First gear of a hand-wound motor. It turns loosely on the winding shaft while the spring is wound, and is driven by a click disc on that shaft when the motor runs.

- Shaft journal: 5.0 mm diameter, with 1.4 mm between a shoulder and the click disc.
- Mating pinion: 8 teeth, module 0.5, 20°, profile shift +0.3, 14 mm from the shaft. Ratio 6 to 1.
- Click disc: three springy tips at 120°, centred on radius 8 mm and 2.2 mm wide. They reach 0.8 mm below the disc. They must slip one way and drive the other, catching at least every 30°.
- Frame walls stand 13 mm from the axis.
- Worst load: 0.5 N·m through the tips when the key is forced backward.
- Light oil, slow running, 2,000 a year.

The ratio sets 48 teeth. They get a shift of −0.3, which balances the pinion's and keeps the 14 mm centres. The tip radius is 12.35 mm, inside the frame walls.

Forced backward, a tooth takes 500/12 = 42 N. At 1.2 mm face width that is 42/(1.2 × 0.5 × 0.33) = 210 MPa, too much for soft deep-drawing sheet, so the wheel is S355. The 1.2 mm also leaves 0.2 mm of float on the journal.

Twelve windows at radius 8 mm take the tips. Twelve divides by three, so all tips drop in together and share the load at 21 N each. Each window is 2.8 mm radially, for a 2.2 mm tip, and 2 mm along the travel. That leaves about 1.6 mm of metal between windows at their inner ends and 1.8 mm below the teeth.

The blank and windows are laser cut, the bore is reamed to 5.1 mm, and the teeth are hobbed.

CAD program (FreeCAD, mm):

```python
"""Main wheel."""

import math
import FreeCAD as App
import Part
from FreeCAD import Vector

PLAY = 0.1  # of a shaft or pin in a drilled or reamed hole
MODULE, SHIFT, BACKLASH = 0.5, 0.3, 0.05
MAIN_TEETH = 48
MAIN_T = 1.2
MAIN_SEAT = 5
CLICK_R = 8
WINDOWS, WINDOW = 12, (2, 2.8)


def polar(r, angle):
    return Vector(r * math.cos(math.radians(angle)), r * math.sin(math.radians(angle)), 0)


def gear_face(teeth, shift):
    """Involute teeth of 20 degrees, the first on +x."""
    pressure = math.radians(20)
    pitch_r = MODULE * teeth / 2
    base, root, tip = pitch_r * math.cos(pressure), pitch_r - MODULE * (1.25 - shift), pitch_r + MODULE * (1 + shift)

    def half(r):
        lean = math.acos(min(base / r, 1))
        thick = MODULE * (math.pi / 2 + 2 * shift * math.tan(pressure)) - BACKLASH
        return math.degrees(thick / 2 / pitch_r + math.tan(pressure) - pressure - math.tan(lean) + lean)

    start = max(base, root)
    radii = (start, (start + tip) / 2, tip)
    edges = []
    for k in range(teeth):
        middle = 360 * k / teeth
        rising = [polar(r, middle - half(r)) for r in radii]
        falling = [polar(r, middle + half(r)) for r in reversed(radii)]
        if start > root:
            edges.append(Part.LineSegment(polar(root, middle - half(root)), rising[0]).toShape())
        edges.append(Part.Arc(*rising).toShape())
        edges.append(Part.Arc(rising[-1], polar(tip, middle), falling[0]).toShape())
        edges.append(Part.Arc(*falling).toShape())
        if start > root:
            edges.append(Part.LineSegment(falling[-1], polar(root, middle + half(root))).toShape())
        edges.append(Part.Arc(
            polar(root, middle + half(root)),
            polar(root, middle + 180 / teeth),
            polar(root, middle + 360 / teeth - half(root)),
        ).toShape())
    return Part.Face(Part.Wire(edges))


wheel = gear_face(MAIN_TEETH, -SHIFT).extrude(Vector(0, 0, MAIN_T))
bore = Part.makeCylinder((MAIN_SEAT + PLAY) / 2, MAIN_T)

window = Part.makeBox(WINDOW[1], WINDOW[0], MAIN_T, Vector(CLICK_R - WINDOW[1] / 2, -WINDOW[0] / 2, 0))
upright = [e for e in window.Edges if e.BoundBox.ZLength > MAIN_T / 2]
window = window.makeFillet(0.2, upright)
windows = [window.rotated(Vector(0, 0, 0), Vector(0, 0, 1), 90 + 360 * k / WINDOWS) for k in range(WINDOWS)]

result = wheel.cut([bore] + windows)
Part.show(result)
```
